We need the lower closure of a servo housing, tight to hose-down, 200,000 a year. Heights start at the surface the servo stands on; x and y at the middle of its 40 x 20 outline, R1.5.

Above it sits a metal case with a lip 38.2 x 18.2, R1, ending at 7.2, and a shoulder at 8.3. A seal round the lip must be 0.5 thick when clamped.

Four 2 mm screws come from below at (±17.5, ±7.5). Their heads are 3.8 across and 1.66 high, bear at height 1.66, and each has a 2 x 0.5 O-ring.

The motor, 17 across at x = 9.85, ends at 3.7, but reaches down to 2.4 at its middle and 2.2 at two tags, y = ±5.8. A board, 16.8 wide from x = -18.4 to 2.15, underside at 10.4, must not drop; only the outer 1.2 of its long edges is free.

The lead leaves at x = -20 in a rubber grommet. Its neck is 6.1 wide at height 4.45, widens by 3° a side, and has 1.25 between flanges.

Posts, seats and a notch in one thin shell call for injection moulding. I use PA6-GF30, which stays stiff under the screws.

The rim ends at 7.8, and a recess 38.3 x 18.3 mm lands on the metal lip at 7.2. This hard stop leaves exactly 0.5 mm for the seal, however hard the screws are driven.

Walls and floor are 1.2 mm. The floor's upper face lies at 1.7, so the motor's tags clear it by 0.5 mm. The screw heads lie in open corner notches and stand 0.5 mm below the base. Above each, a seat 3.2 mm wide and 0.4 deep squeezes the O-ring by 20%.

Four posts rise to 10.25, under the board's free edges, and leave it 0.15 mm of play. Short ribs tie them to the wall.

The grommet's notch is 5.8 mm wide at 4.6 and open at the top. It squeezes the neck by 0.15 mm at the sill and at each side, and the grommet drops in with its lead already fitted.

The model, in FreeCAD:

```python
"""Bottom cover."""

import math

import FreeCAD as App
import Part
from FreeCAD import Vector

CASE_L, CASE_W, CASE_R = 40, 20, 1.5
WALL, DRAFT, ROOT_R = 1.2, 0.6, 0.3  # ROOT_R rounds the inside corners of the mouldings
BASE_Z = 0.5  # the servo stands on its screw heads
BOTTOM_RIM_Z = 7.8
LIP_L, LIP_W, LIP_R, LIP_PLAY = 38.2, 18.2, 1, 0.05  # the metal case's lip, and its play in the recess
LIP_LOW_Z = 7.2
SCREW_X, SCREW_Y = 17.5, 7.5
SCREW_HEAD_H = 1.66
SCREW_HOLE_D = 2.2
SCREW_BOSS_R = 2
RING_SEAT_D = 3.2
RING_SEAT_H = 0.4
SCREWS = [(x, y) for x in (-SCREW_X, SCREW_X) for y in (-SCREW_Y, SCREW_Y)]
OUTPUT_X = -10
CENTRE_X = OUTPUT_X + 10.85
MOTOR_X = CENTRE_X + 9
EDGE = 0.1
BLEND = 0.3
ROOM_R = 0.8
WEB = 0.9
LEDGE_XS = (-12, -2.5)
BASE_R, NOTCH_R, NOTCH_ROOF = 0.5, 2.3, 1
CROSS_L, CROSS_H = 12, 0.3  # ribs under the motor
POST_L, POST_Y = 1.4, (7.2, 8.35)  # the posts that keep the board in its seat
NECK_W = 5.8
NECK_LOW_Z = 4.6
BOARD_Z = 10.4
BOARD_PLAY = 0.15


def edges_at(shape, z):
    return [edge for edge in shape.Edges if all(abs(p.z - z) < 0.01 for p in [edge.CenterOfMass] + [v.Point for v in edge.Vertexes])]


def rounded_rectangle(z, x0, x1, y0, y1, radius):
    arcs = []
    for x, y, start in (
        (x1 - radius, y1 - radius, 0),
        (x0 + radius, y1 - radius, 90),
        (x0 + radius, y0 + radius, 180),
        (x1 - radius, y0 + radius, 270),
    ):
        angles = [math.radians(start + turn) for turn in (0, 45, 90)]
        arcs.append([Vector(x + radius * math.cos(a), y + radius * math.sin(a), z) for a in angles])
    edges = []
    for i, arc in enumerate(arcs):
        edges.append(Part.Arc(*arc).toShape())
        edges.append(Part.LineSegment(arc[2], arcs[(i + 1) % 4][0]).toShape())
    return Part.Wire(edges)


def rectangle(z, x, y, length, width):
    dx, dy = length / 2, width / 2
    corners = [(x - dx, y - dy), (x + dx, y - dy), (x + dx, y + dy), (x - dx, y + dy), (x - dx, y - dy)]
    return Part.makePolygon([Vector(px, py, z) for px, py in corners])


def slab(z, x0, x1, width, radius):
    return rounded_rectangle(z, x0, x1, -width / 2, width / 2, radius)


def corner_blocks(z, radius):
    """A block in each corner of the case, rounded about its screw."""
    reach = CASE_W / 4
    half = reach + radius
    blocks = []
    for side_x in (-1, 1):
        for side_y in (-1, 1):
            x, y = side_x * (SCREW_X + reach), side_y * (SCREW_Y + reach)
            blocks.append(rounded_rectangle(z, x - half, x + half, y - half, y + half, radius))
    return blocks


def prism(outline, height):
    return Part.Face(outline).extrude(Vector(0, 0, height))


def bottom_cover_skin():
    lean = (BOTTOM_RIM_Z - BASE_Z) * math.tan(math.radians(1))
    skin = Part.makeLoft([
        slab(BOTTOM_RIM_Z, -CASE_L / 2, CASE_L / 2, CASE_W, CASE_R),
        slab(BASE_Z, lean - CASE_L / 2, CASE_L / 2 - lean, CASE_W - 2 * lean, CASE_R - lean),
    ], True, True)
    skin = skin.makeFillet(BASE_R, edges_at(skin, BASE_Z))
    skin = skin.cut([prism(block, SCREW_HEAD_H) for block in corner_blocks(0, NOTCH_R)])
    return skin.cut([Part.makeCylinder(RING_SEAT_D / 2, RING_SEAT_H, Vector(x, y, SCREW_HEAD_H)) for x, y in SCREWS])


def neck_outline(top_z, over=0):
    """The grommet's neck, and the notch that takes it: its sides lean by three degrees."""
    low, high = NECK_W / 2 + over, NECK_W / 2 + over + (top_z - NECK_LOW_Z) * math.tan(math.radians(3))
    points = [(-low, NECK_LOW_Z - over), (low, NECK_LOW_Z - over), (high, top_z + over), (-high, top_z + over), (-low, NECK_LOW_Z - over)]
    return Part.Face(Part.makePolygon([Vector(0, y, z) for y, z in points]))


floor_z = BASE_Z + WALL

lean = (LIP_LOW_Z - floor_z) * math.tan(math.radians(1))
room = Part.makeLoft([
    slab(LIP_LOW_Z, WALL - CASE_L / 2, CASE_L / 2 - WALL, CASE_W - 2 * WALL, ROOM_R),
    slab(floor_z, WALL - CASE_L / 2 + lean, CASE_L / 2 - WALL - lean, CASE_W - 2 * WALL - 2 * lean, ROOM_R - lean),
], True, True)
boss_r = SCREW_BOSS_R - 2 * EDGE
bosses = [
    Part.makeLoft([top, bottom], True, True)
    for top, bottom in zip(corner_blocks(LIP_LOW_Z, boss_r), corner_blocks(floor_z, boss_r + lean))
]
room = room.cut(bosses)
room = room.cut([prism(block, SCREW_HEAD_H + NOTCH_ROOF) for block in corner_blocks(0, NOTCH_R + NOTCH_ROOF)]).removeSplitter()
room = room.makeFillet(ROOT_R, edges_at(room, floor_z))
recess = slab(LIP_LOW_Z, -LIP_L / 2 - LIP_PLAY, LIP_L / 2 + LIP_PLAY, LIP_W + 2 * LIP_PLAY, LIP_R + LIP_PLAY)
room = room.fuse(prism(recess, BOTTOM_RIM_Z - LIP_LOW_Z)).removeSplitter()
cover = bottom_cover_skin().cut(room)

cover = cover.fuse([
    Part.makeBox(CROSS_L, WEB, CROSS_H, Vector(MOTOR_X - CROSS_L / 2, -WEB / 2, floor_z)),
    Part.makeBox(WEB, CROSS_L / 2, CROSS_H, Vector(MOTOR_X - WEB / 2, -CROSS_L / 4, floor_z)),
]).removeSplitter()

for top_z, outer_y, length in ((BOARD_Z - BOARD_PLAY, POST_Y[1], POST_L), (LIP_LOW_Z - BLEND, LIP_W / 2, WEB)):  # posts under the board, tied to the wall
    spread = 2 * (top_z - floor_z) * math.tan(math.radians(DRAFT))
    width = outer_y - POST_Y[0]
    posts = []
    for x in LEDGE_XS:
        for side in (-1, 1):
            y = side * (POST_Y[0] + outer_y) / 2
            posts.append(Part.makeLoft([
                rectangle(top_z, x, y, length, width),
                rectangle(floor_z, x, y, length + spread, width + spread),
            ], True, True))
    cover = cover.fuse(posts).removeSplitter()

cover = cover.cut([Part.makeCylinder(SCREW_HOLE_D / 2, BOTTOM_RIM_Z, Vector(x, y, 0)) for x, y in SCREWS])
notch = neck_outline(BOTTOM_RIM_Z).translated(Vector(-CASE_L / 2 - 2 * WALL, 0, 0)).extrude(Vector(4 * WALL, 0, 0))
cover = cover.cut(notch).removeSplitter()

result = cover
Part.show(result)
```
